A robot's cables rise through the middle of its greased base reducer, and this part keeps grease and cables apart. Heights are from the reducer's seat on the base: the fixed carrier has a 75 mm hole from −8 to 12, a recess below ends at −11.3 over a 78 mm cable opening, a hollow shaft of 80 mm bore spins from 14 to 132, and a 75 mm lip seal at 138 to 148 circles the part at up to 29 rpm. The part stands still, may rise to 180, must leave 60 mm clear for cables inside plastic bushes of 2 mm wall at both mouths, and cannot be reached once the robot is built; 2,000 are needed a year.

Grease must not pass at the carrier, and the seal needs a round, smooth track, so one steel pipe does both jobs. It is turned from C45 tube with a 68 mm bore; the bushes leave 64 mm.

The pipe goes in from below. Most of its length is 74.96 mm, which slides through the 75 mm hole, and only the last 20 mm is 75.08 and is driven tight. The same 74.96 mm clears the spinning shaft by 2.5 mm all round and serves as the seal's track. At 29 rpm the lip rubs at only 0.11 m/s, so I leave the track unhardened.

A collar of 88 by 3 mm stops against the carrier. It is wider than the 78 mm opening and has 0.3 mm of room below, so the pipe cannot drop out even if the fit loosens. The top ends at 168 mm. Its last 8.3 mm are a 15° cone from 74.96 to 70.5 mm, which leads the seal's lip on and stays clear above the seal. A plain 1 mm chamfer at 45° would narrow the end only to 72.96 mm, where a 75 mm seal wants 15 to 30° and about 70.5 mm, and the lip could fold or be cut where nobody can reach it. The cone leaves 1.25 mm of wall at the mouth, so I chamfer the bore and the collar by only 0.5 mm, and the mouth keeps a flat 0.75 mm wide. The upper bush goes in once the pipe is through the seal, so that its rim cannot catch the lip.

The model, in build123d:

```python
"""J1 cable pipe."""

from math import radians, tan
from typing import NamedTuple
from build123d import *

def oblong(width, height, u=0, v=0):
    return [(u + i * width / 2, v + j * height / 2) for i, j in ((-1, -1), (1, -1), (1, 1), (-1, 1))]


class Turned(NamedTuple):
    """A piece of revolution: from start, steps of (diameter, up to z)."""
    start: float
    outside: list
    inside: list = []
    edge: float = 0.5
    groove: tuple = ()  # diameter of the face that it is cut in and of its root, from z, to z
    ramp: tuple = ()  # a cone that ends one outer step: that step's end, the small diameter, the angle to the axis


SLIP = 0.04
DRIVEN = 0.08
NOSE = 8
LIP_RAMP = 15  # the angle that leads the seal's lip onto its track
J1_PIPE = Turned(-11, [(88, -NOSE), (75 + DRIVEN, 12), (75 - SLIP, 168)], [(68, 168)], ramp=(168, 70.5, LIP_RAMP))


def anticlockwise(corners):
    area = sum(a[0] * b[1] - a[1] * b[0] for a, b in zip(corners, [*corners[1:], corners[0]]))
    return list(corners) if area > 0 else list(reversed(corners))


def outline(corners, radius=0):
    with BuildSketch(mode=Mode.PRIVATE) as sketch:
        Polygon(*anticlockwise(corners), align=None)
        if radius:
            fillet(sketch.vertices(), radius)
    return sketch.sketch


def spindle(points, on=Plane.XY, radius=0):
    """The solid that an outline of (radius, z) sweeps about the plane's normal."""
    face = Face(Wire.make_polygon([(r, 0, z) for r, z in points]))
    if radius:
        face = face.fillet_2d(radius, [v for v in face.vertices() if v.X > 0])
    return Solid.revolve(on * face, 360, Axis(on.origin, on.z_dir))


def ramp_line(d, end, small, angle):
    return [(d / 2, end - (d - small) / 2 / tan(radians(angle))), (small / 2, end)]


def contour(piece, inner=False):
    """One side of a turned piece as (radius, z), with its outer corners chamfered."""
    steps, way = (piece.inside, -1) if inner else (piece.outside, 1)
    points, z = [], piece.start
    for k, (d, end) in enumerate(steps):
        r, edge = d / 2, piece.edge
        broken = [d > 0 and (not 0 <= j < len(steps) or way * (d - steps[j][0]) > 3 * edge) for j in (k - 1, k + 1)]
        points += [(r - way * edge, z), (r, z + edge)] if broken[0] else [(r, z)]
        if not inner and piece.ramp[:1] == (end,):
            points += ramp_line(d, *piece.ramp)
        else:
            points += [(r, end - edge), (r - way * edge, end)] if broken[1] else [(r, end)]
        z = end
    return list(dict.fromkeys(points)) or [(0, piece.start), (0, piece.outside[-1][1])]


def groove(outer, root, start, end):
    add(spindle(oblong(outer - root, end - start, outer / 2, (start + end) / 2)), mode=Mode.SUBTRACT)


def turn(piece):
    revolve(Plane.XZ * outline([*contour(piece), *reversed(contour(piece, True))]), Axis.Z)
    if piece.groove:
        groove(*piece.groove)


piece = J1_PIPE

with BuildPart() as part:
    turn(piece)

result = part.part
```
